Behind a pair of doors lies a machine's electrical compartment; this is the right-hand one. Measure from its hinge pin and from mid-height. The frame's opening is 616 mm high, its right edge lies 1 mm outside the pin, and the left door's edge is 560.5 mm from the pin. Two hinges sit 204 mm above and below the middle, each with three M4 screws 17 mm from the pin and 22 mm apart. An air inlet, 150 mm square with screws at 136 mm, belongs low down near the hinges, for a fan high in the left door. A key lock needs a 22.3 mm hole. Its cam turns 21 mm behind the door's face and reaches 64 mm, to hook about 8 mm past the left door's edge. Dust should stay out. Sixty a year.

A flat sheet this size would drum and twist, so I fold it into a pan: 1.5 mm DC01, 556 x 610 mm, with a 20 mm lip on all four sides. It is laser-cut, folded, welded at the corners and painted. The lips stiffen the pan. Folding alone would leave a notch of 3 x 3 mm at each corner, where the bends end, and dust would come in. So the corners are welded shut, and ground to the bends' 3 mm round ahead of painting.

The gaps of 2.5 to 3 mm round the door would let dust in too. A self-adhesive rubber lip seal that reaches 4 mm closes them, with at least 1 mm to spare. It goes on after painting, round the outside of the lips, and is mitred at the corners. It sits at half the lips' depth, clear of the lock's cam. The left door's designer is asked to leave the lip that faces this door bare, as two seals would crowd a gap of 3 mm.

The height leaves 3 mm at top and bottom of the opening. The width leaves 2.5 mm at the frame and 3 mm to the left door. A 20 mm lip lets the lock's cam pass 1 mm behind it.

To hook 8 mm past the other door, the lock sits 560.5 + 8 − 64 = 504.5 mm from the pin, 10 mm above the middle. The inlet's centre is 124.5 mm from the pin and 202 mm below the middle. Its opening is 124 mm square and leaves a rim for the screws. The door weighs under 5 kg, so plain 4.5 mm holes serve for the hinges.

The part in build123d (millimetres):

```python
"""Right door, drawn about the middle of its face, 279.5 from the hinge pin: x runs toward the hinges, y up, z out to the front.

HINGE_X and DOOR_X are measured from the middle between the two doors.
"""

from functools import cache
from build123d import *

CLEAR = {3: 3.4, 4: 4.5, 5: 5.5, 6: 6.6, 8: 9, 10: 11, 12: 13.5}


def grid(a, b, x=0, y=0):
    """The corners of a rectangle a by b about (x, y)."""
    return [(x + i * a / 2, y + j * b / 2) for i in (-1, 1) for j in (-1, 1)]


def moved(points, x=0, y=0):
    return [(a + x, b + y) for a, b in points]


SHEET, SHEET_R = 1.5, 1.5
DOOR_W, DOOR_H, DOOR_LIP, DOOR_X = 556, 610, 20, 279.5
HINGE_X = 559
HINGE_ZS = (-204, 204)
HINGE_HOLES = [(17, z) for z in (-22, 0, 22)]
LOUVRE_AT = (155, -202)
LOCK_HOLE = (-225, 10)
LOUVRE_SIZE = 150
LOUVRE_HOLES = grid(136, 136)
CONTROL_D = 22.3
WAYS = {"+z": ((1, 0, 0), (0, 0, 1)), "-z": ((1, 0, 0), (0, 0, -1)), "+x": ((0, 1, 0), (1, 0, 0)), "-x": ((0, -1, 0), (-1, 0, 0)), "+y": ((-1, 0, 0), (0, 1, 0)), "-y": ((1, 0, 0), (0, -1, 0))}
CUT = Mode.SUBTRACT
HANGING = (Align.CENTER, Align.CENTER, Align.MAX)


def at(way, level, point=(0, 0)):
    """A place on the face that looks that way at that level; point gives the other two coordinates, in the order x, y, z."""
    k = "xyz".index(way[1])
    return Location(Plane((*point[:k], level, *point[k:]), *WAYS[way]))


def on(way, level, points=((0, 0),)):
    return [at(way, level, point) for point in points]


def block(x, y, z, mode=Mode.ADD):
    """A box; each side is a span, or a size about the middle."""
    spans = [side if isinstance(side, tuple) else (-side / 2, side / 2) for side in (x, y, z)]
    with Locations(tuple(sum(span) / 2 for span in spans)):
        Box(*(abs(b - a) for a, b in spans), mode=mode)


def holes(places, d, depth):
    with Locations(*places):
        Cylinder(d / 2, depth, align=HANGING, mode=CUT)


def outline(points, plane=Plane.XY):
    """A face through corners (x, y) or (x, y, radius)."""
    with BuildSketch(plane, mode=Mode.PRIVATE) as sketch:
        Polygon(*[p[:2] for p in points], align=None)
        for x, y, r in (p for p in points if len(p) == 3):
            fillet(sketch.vertices().sort_by_distance((x, y, 0))[0], r)
    face = sketch.sketch.face()
    return face if face.normal_at().dot(plane.z_dir) > 0 else -face


def band(points, t, r, plane=Plane.XY):
    """The section of a folded strip, t thick to the left of the line, with the inside radius r."""
    line = [Vector(*p) for p in points]
    ways = [(b - a).normalized() for a, b in zip(line, line[1:])]
    near, far = [], []
    for p, a, b in zip(line, ways[:1] + ways, ways + ways[-1:]):
        q = p + Vector(-a.Y - b.Y, a.X + b.X) * (t / (1 + a.dot(b)))
        turn = a.cross(b).Z
        radii = [(), ()] if abs(turn) < 1e-6 else [(r + t,), (r,)] if turn > 0 else [(r,), (r + t,)]
        near.append((p.X, p.Y, *radii[0]))
        far.append((q.X, q.Y, *radii[1]))
    return outline(near + far[::-1], plane)


def pan(w, h, lip, sides, length=None):
    """Sheet with its face at z = 0 and lips folded down on the sides named (l, r, t, b); where lips meet, weld fills the corner and is ground to the bends' round."""
    bend = SHEET + SHEET_R
    x = (-w / 2 + bend * ("l" in sides), w / 2 - bend * ("r" in sides))
    y = (-h / 2 + bend * ("b" in sides), h / 2 - bend * ("t" in sides))
    block(x, y, (-SHEET, 0))
    for side in sides:
        upright, sign = side in "lr", 1 if side in "rt" else -1
        edge, (start, end) = (w / 2, (-length / 2, length / 2) if length else y) if upright else (h / 2, x)
        plane = Plane((0, start, 0), (1, 0, 0), (0, -1, 0)) if upright else Plane((start, 0, 0), (0, 1, 0), (1, 0, 0))
        line = [(sign * (edge - bend - 5), 0), (sign * edge, 0), (sign * edge, -lip)]
        extrude(band(line[::-sign], SHEET, SHEET_R, plane), end - start, dir=(0, 1, 0) if upright else (1, 0, 0))
    for turn, pair in enumerate(("rt", "lt", "lb", "rb")):
        if set(pair) <= set(sides):
            corner = Pos((w / 2 - bend) * (1 if "r" in pair else -1), (h / 2 - bend) * (1 if "t" in pair else -1), -bend) * Rot(0, 0, 90 * turn)
            with Locations(corner):
                Sphere(bend, 0, 90, 90, align=None)
            with Locations(corner * Pos(0, 0, bend - lip)):
                Cylinder(bend, lip - bend, 90, align=None)


def door_holes(side):
    return [(side * (HINGE_X - u - DOOR_X), z + v) for z in HINGE_ZS for u, v in HINGE_HOLES]


@cache
def make_right_door():
    with BuildPart() as door:
        pan(DOOR_W, DOOR_H, DOOR_LIP, "lrtb")  # a rubber lip seal, not drawn, goes round the outside of the lips
        holes(on("+z", 0, door_holes(1) + moved(LOUVRE_HOLES, *LOUVRE_AT)), CLEAR[4], SHEET)
        holes(on("+z", 0, [LOCK_HOLE]), CONTROL_D, SHEET)
        with BuildSketch():
            with Locations(LOUVRE_AT):
                RectangleRounded(LOUVRE_SIZE - 26, LOUVRE_SIZE - 26, 4)
        extrude(amount=-SHEET, mode=CUT)
    return door.part


result = make_right_door()
```
